A farm robot's track beam bolts flat against the hull, but a 6 mm gap separates it from the hull's 3 mm side wall; this part fills the gap and stiffens the wall around the bolts. A 40 mm square cross tube comes out through the wall there, and its axis is the datum: two M12 bolts pass 42 mm to either side and 2 mm above it, and the wall's lower edge, which the part must not pass, lies 23 mm below. The joint may carry 1,280 N downwards, half the robot's weight with its roof load and implement, in mud and rain. We need 400 a year.

The gap sets the thickness, so this is a flat piece of 6 mm plate. S235 welds readily to the wall and takes the same coat; laser cutting gives outline, notch and 13 mm bolt holes in one operation.

The plate is 124 × 52 mm and straddles the tube. The notch is 41 mm wide, which leaves 0.5 mm on each side of the tube. The plate's lower edge lies 17 mm below the axis, so the notch is open at the bottom and 6 mm of wall stays free beneath for a weld. A web 14.5 mm high above the tube keeps both lugs in one piece and so holds the bolt spacing during welding. Each bolt hole has 15 mm of metal toward the notch and 13.5 mm toward the outer edge.

The part in FreeCAD (millimetres):

```python
"""Beam pad."""

import FreeCAD as App
import Part
from FreeCAD import Vector

PLATE = 3
BEAM = 5
TUBE = 40
CLEAR = {3: 3.4, 4: 4.5, 5: 5.5, 6: 6.6, 8: 9, 10: 11, 12: 13, 16: 16.3}
TRACK_X = 177
HULL_X = 94
HULL_Z = 147
CROSS_Z = HULL_Z + PLATE + TUBE / 2
BOLT_Z, BOLT_SPAN = 172, 84
PAD_L, PAD_H, PAD_RISE = 124, 52, 9
WHEEL_SPAN = 72
BEAM_X = TRACK_X - WHEEL_SPAN
PAD_T = BEAM_X - BEAM - HULL_X


def rounded_block(length, width, radius, y=0):
    block = Part.makeBox(length, width, PAD_T, Vector(-length / 2, y - width / 2, 0))
    return block.makeFillet(radius, [e for e in block.Edges if e.BoundBox.ZLength > PAD_T / 2])


pad = rounded_block(PAD_L, PAD_H, 6, PAD_RISE)
pad = pad.cut(rounded_block(TUBE + 1, TUBE + 1, 2))
for x in (-BOLT_SPAN / 2, BOLT_SPAN / 2):
    pad = pad.cut(Part.makeCylinder(CLEAR[12] / 2, PAD_T, Vector(x, BOLT_Z - CROSS_Z, 0)))

result = pad
Part.show(result)
```
